This part guides a take-out robot's arm up and down, and leads up to three 4 mm air tubes and a 3 mm lead from its top to the wrist. Measure from its lower end, which is pressed 15 mm deep into the wrist block and held by a 5 mm cross pin at 7.5 mm. With the arm up, ball bushings for 19.05 mm surround it from 47 to 88 mm and from 177 to 218 mm, and a shock absorber's nose stands at 253 mm. The arm then travels 386 mm down, until a clamped stopper 30 mm high lands on that nose. An end block 18 mm high sits directly above the stopper. Swung horizontal, the arm carries 2 kg, 600 mm beyond the lower bushing. 400 a year.

Balls roll on it and lines run through it, so I take hardened and ground hollow shafting, 19.05 mm outside with a 3.175 mm wall. The 12.7 mm bore holds the four lines. With 2 kg at 600 mm the overhang bends by 20 x 600³ / (3 x 205,000 x 5,188) = 1.4 mm, at 22 MPa.

The length adds up from the stroke: 253 + 386 + 30 puts the end block's underside at 669 mm. The block's 18 mm and a free mouth of 16 mm bring it to 703 mm.

The lines leave by a rounded window, 22 x 9 mm, cut through one wall with its middle at 31 mm. It ends at 42 mm, and the rounding of its edge at 42.5 mm, so it stays 4.5 mm below the lower bushing and no ball runs over its edge. A nylon bush guards the lines at the tube's mouth. At the window they bend out over the bare steel, and would chafe on sharp edges, so these are rounded by 0.5 mm, inside and out. The pin's hole goes through both walls and is slightly tight. It is drilled and reamed through wrist block and tube together, once the tube is pressed in, because tight holes made apart would not line up; the small lead-in drawn on the tube's hole is then left out. Both holes need carbide tools in the hard skin. Each end has a ground lead-in, which spares the bushings' seals on assembly.

The part in CadQuery (millimetres):

```python
"""Guide tube. Pressed into the wrist block, and pinned through both. The wrist's tubes run down inside it and leave by the window."""

import cadquery as cq

TIGHT = 0.02
LEAD_IN = 0.5
SHAFT_LEAD = 0.8
GUIDE_D, GUIDE_WALL, GUIDE_Z = 19.05, 3.175, (443, 1146)
WINDOW_Z, WINDOW_W, WINDOW_L, CROSS_PIN_Z = 474, 9, 22, 450.5
WINDOW_EDGE = 0.5  # radius of the window's edges, inside and out; the lines bend over them


def shafting(d, length, bore=0):
    """Both ends have a lead-in, which spares the ball bushings' seals."""
    r, c = d / 2, SHAFT_LEAD
    return (
        cq.Workplane("XZ")
        .polyline([(bore / 2, 0), (r - c / 2, 0), (r, c), (r, length - c), (r - c / 2, length), (bore / 2, length)])
        .close()
        .revolve(360, (0, 0, 0), (0, 1, 0))
    )


def fitted(at, d, depth):
    """A reamed or bored H7 hole along X, with a lead-in."""
    r = d / 2
    return (
        cq.Workplane("XZ", origin=at)
        .polyline([(0, 0), (0, r + LEAD_IN), (LEAD_IN, r), (depth, r), (depth, 0)])
        .close()
        .revolve(360, (0, 0, 0), (1, 0, 0))
    )


middle = WINDOW_Z - GUIDE_Z[0]
window = (
    cq.Workplane("YZ", origin=(-GUIDE_D / 2 - 1, 0, middle))
    .slot2D(WINDOW_L, WINDOW_W, 90)
    .extrude(GUIDE_D / 2 + 1 - 4)
)
cross_pin = fitted((-GUIDE_D / 2, 0, CROSS_PIN_Z - GUIDE_Z[0]), 5 - TIGHT, GUIDE_D + 1)

result = (
    shafting(GUIDE_D, GUIDE_Z[1] - GUIDE_Z[0], GUIDE_D - 2 * GUIDE_WALL)
    .cut(window)
    .edges(cq.selectors.BoxSelector((-GUIDE_D, -WINDOW_W, middle - WINDOW_L), (0, WINDOW_W, middle + WINDOW_L)))
    .edges("not |X")  # all but the lines that run through the wall
    .fillet(WINDOW_EDGE)
    .cut(cross_pin)
)
```
